Three balls lock a sounding rod in its chuck. This sleeve holds them in, and frees the rod when pushed down by one hand. Heights are in mm from the balls' centres.

1. It slides on a shaft of 37.9 mm between a stop at +20 and one at -57, with 13 mm of travel. A spring, 52 mm outside and 46 inside, lifts it.
2. Balls: 12.7 mm, 120° apart. Locked, their centres are at radius 13.7; the rod is free once they reach 15.9.
3. At 210 N m each ball pushes outward with about 6.4 kN.
4. A hand flange, 127 mm across with a 62 mm bore, is pressed on. Pushing its rim on one side mustn't jam the sleeve.
5. A bronze bush, 38 × 45 × 30, is available as a guide.
6. A 4 × 12 mm pin, midway between two balls at +13, runs in a slot of the shaft and stops rotation.

Muddy hands and rain. 100 a year.

The stops and the travel fix the length at 64 mm. It is turned from tube in 16MnCr5 and case hardened, because the balls press on small spots.

In a plain bore each ball would touch at a point. So each gets a raceway of 13 mm diameter, only just larger than the ball, cut 1.1 mm into the 38 mm bore. Contact pressure is estimated at 2.8 GPa, still to be tested. Above each raceway a 30° ramp leads to a pocket. With the sleeve 13 mm down, the ball's centre can back out to 16.5 mm, 0.6 more than the rod needs. The 56 mm outside leaves 5 mm of wall there.

Against jamming, the bore guides the upper 33 mm and the bush, pressed in from below, another 30 mm. That makes 63 mm, about the flange's radius. Below, a 54 mm bore leaves room for the spring round the bush.

The flange sits on a 62.06 mm seat against a 68 mm shoulder. A 4 mm radial hole takes the pin.

The part in OpenSCAD (millimetres):

```openscad
// Release sleeve. The balls' centres lie at z = 146 when it is up.

$fn = 96;
eps = 0.01;

TIGHT = 0.06;
SPRING_PIN = [4, 12];  // ISO 8752
RAMP = tan(30);
SLEEVE_Z = [102, 166];
SLEEVE_FLANGE_Z = 122;
SPRING_TOP = 124;
BALL_D = 12.7;
BALL_R = 13.72;
BALL_ANGLES = [90, 210, 330];
SLEEVE_PIN_Z = 159;
SLEEVE_PIN_ANGLE = 150;

function unit(v) = v / norm(v);

// An anticlockwise [radius, z] profile with its square outside corners chamfered.
function broken(profile, size = 0.5) = let (n = len(profile)) [
    for (i = [0 : n - 1])
        let (
            p = profile[i],
            u = unit(p - profile[(i + n - 1) % n]),
            v = unit(profile[(i + 1) % n] - p),
            outside = u[0] * v[1] - u[1] * v[0] > 0.99
        )
        each outside ? [p - size * u, p + size * v] : [p]
];

GROOVE_R = BALL_R - 0.12;

// What one of the chuck's balls sweeps along a path of [radius, z].
module ball_track(path) {
    for (i = [0 : len(path) - 2])
        hull()
            for (p = [path[i], path[i + 1]])
                translate([p[0], 0, p[1]])
                    sphere(d = BALL_D);
}

SLEEVE_BORE = 38;
SLEEVE_D = 56;
SLEEVE_SEAT = 62;
SLEEVE_STEP = 133;
SLEEVE_BUSH = [45, 30];
RACEWAY_D = 13;
RACEWAY_Z = 139;
POCKET_R = 16.5;
POCKET_Z = 156;
POCKET = [
    [GROOVE_R, POCKET_Z - (POCKET_R - GROOVE_R) / RAMP],
    [POCKET_R, POCKET_Z],
    [POCKET_R, SLEEVE_Z[1] + 1]
];
RELEASE_SLEEVE = broken([
    [27, SLEEVE_Z[0]],
    [34, SLEEVE_Z[0]],
    [34, SLEEVE_FLANGE_Z],
    [(SLEEVE_SEAT + TIGHT) / 2, SLEEVE_FLANGE_Z],
    [(SLEEVE_SEAT + TIGHT) / 2, SLEEVE_STEP],
    [SLEEVE_D / 2, SLEEVE_STEP],
    [SLEEVE_D / 2, SLEEVE_Z[1]],
    [SLEEVE_BORE / 2, SLEEVE_Z[1]],
    [SLEEVE_BORE / 2, SLEEVE_STEP],
    [SLEEVE_BUSH[0] / 2, SLEEVE_STEP],
    [SLEEVE_BUSH[0] / 2, SPRING_TOP],
    [27, SPRING_TOP]
]);

difference() {
    rotate_extrude($fn = 192)
        polygon(RELEASE_SLEEVE);

    for (a = BALL_ANGLES)
        rotate([0, 0, a]) {
            translate([GROOVE_R, 0, RACEWAY_Z])
                cylinder(d = RACEWAY_D, h = SLEEVE_Z[1] - RACEWAY_Z + eps);
            ball_track(POCKET);
        }

    translate([0, 0, SLEEVE_PIN_Z])
        rotate([0, 90, SLEEVE_PIN_ANGLE])
            cylinder(d = SPRING_PIN[0], h = SLEEVE_D / 2 + eps);
}
```
